A servo motor and gearbox lie lengthwise under each end of a gantry bridge and need a cover below and at the motor's end. Datum is the inner face of their mounting plate, which is 25.4 mm thick, and the shaft axis. The drive reaches 330 mm inward and is up to 150 mm square. The bridge's flat underside is 245 mm above the axis and 355.6 mm wide. The bridge travels along fixed side walls, whose tops lie 105 mm below the axis and start 16 mm inward of the datum. Two side sheets, welded to this part, close the rest and carry it.

The 3 kW motor must shed heat in dusty air. A 7 mm lamp cable leaves inward, 30 mm below the bridge and near its centre line. Twenty are made a year.

Two faces are open, so one sheet with a single bend closes both. It is laser-cut from 2.28 mm S235 and folded into an L, 355.6 mm wide, which suits twenty a year without tooling.

The floor lies 100 mm below the axis and clears the gearbox by 23 mm and the top of the side wall by 5 mm. It runs on under the mounting plate to the plate's far face. The end wall stands 391 mm from the datum, 59 mm beyond the motor, which leaves space for air. It is 343 mm high and stops 2 mm below the bridge.

Sixteen slots of 50 x 7 mm, in groups near the bottom and top of the end wall, let warm air rise through. A notch 40 mm square in the top edge lets the lamp cable out, and the box can be removed without unplugging it.

The part in FreeCAD (millimetres):

```python
"""Motor box. x = 0 is the mounting plate's inner face, with the motor toward -x; z = 0 is the floor's underside, 100 below the shaft axis."""

import math
import FreeCAD as App
import Part
from FreeCAD import Vector

SHEET = 2.28
PLATE_25 = 25.4
HOOD_BOTTOM = 2445
Y_DRIVE_X = 3016
MOTOR_BOX_X = 2625
VENT = (50, 7)
VENT_PITCH = 18
VENT_ZS = (2490, 2745)
BEAM_W = 355.6
BEAM_Z = 2790
MOTOR_BOX = (Y_DRIVE_X - MOTOR_BOX_X, BEAM_Z - 2 - HOOD_BOTTOM)


def row(count, pitch, middle=0):
    return [middle + (k - (count - 1) / 2) * pitch for k in range(count)]


def folded_section(x, y, end, height, t=SHEET, r=2.5):
    """L-shaped section of sheet of thickness t, with its outer corner at x and z = 0, and inside radius r at the bend."""
    outer = r + t
    c = math.sqrt(0.5)

    def p(u, v):
        return Vector(u, y, v)

    def bend(radius):
        return p(x + outer - radius * c, outer - radius * c)

    edges = [
        Part.LineSegment(p(x, height), p(x, outer)),
        Part.Arc(p(x, outer), bend(outer), p(x + outer, 0)),
        Part.LineSegment(p(x + outer, 0), p(end, 0)),
        Part.LineSegment(p(end, 0), p(end, t)),
        Part.LineSegment(p(end, t), p(x + outer, t)),
        Part.Arc(p(x + outer, t), bend(r), p(x + t, outer)),
        Part.LineSegment(p(x + t, outer), p(x + t, height)),
        Part.LineSegment(p(x + t, height), p(x, height)),
    ]
    return Part.Face(Part.Wire([e.toShape() for e in edges]))


def slot(x, y, z, depth):
    r = VENT[1] / 2
    h = VENT[0] / 2 - r
    edges = [
        Part.LineSegment(Vector(x, y - h, z - r), Vector(x, y + h, z - r)),
        Part.Arc(Vector(x, y + h, z - r), Vector(x, y + h + r, z), Vector(x, y + h, z + r)),
        Part.LineSegment(Vector(x, y + h, z + r), Vector(x, y - h, z + r)),
        Part.Arc(Vector(x, y - h, z + r), Vector(x, y - h - r, z), Vector(x, y - h, z - r)),
    ]
    face = Part.Face(Part.Wire([e.toShape() for e in edges]))
    return face.extrude(Vector(depth, 0, 0))


def vents(x, places, depth):
    return [slot(x, y, w, depth) for y, z in places for w in row(4, VENT_PITCH, z)]


section = folded_section(-MOTOR_BOX[0], -BEAM_W / 2, PLATE_25, MOTOR_BOX[1])
part = section.extrude(Vector(0, BEAM_W, 0))

# the cutters stand 1 proud of the sheet
cut_x = -MOTOR_BOX[0] - 1
cut_depth = SHEET + 2
cutters = vents(cut_x, [(y, z - HOOD_BOTTOM) for z in VENT_ZS for y in row(2, 190)], cut_depth)
cutters.append(Part.makeBox(cut_depth, 40, 40 + 1, Vector(cut_x, -20, MOTOR_BOX[1] - 40)))  # for the lamp's cable

result = part.cut(cutters)
Part.show(result)
```
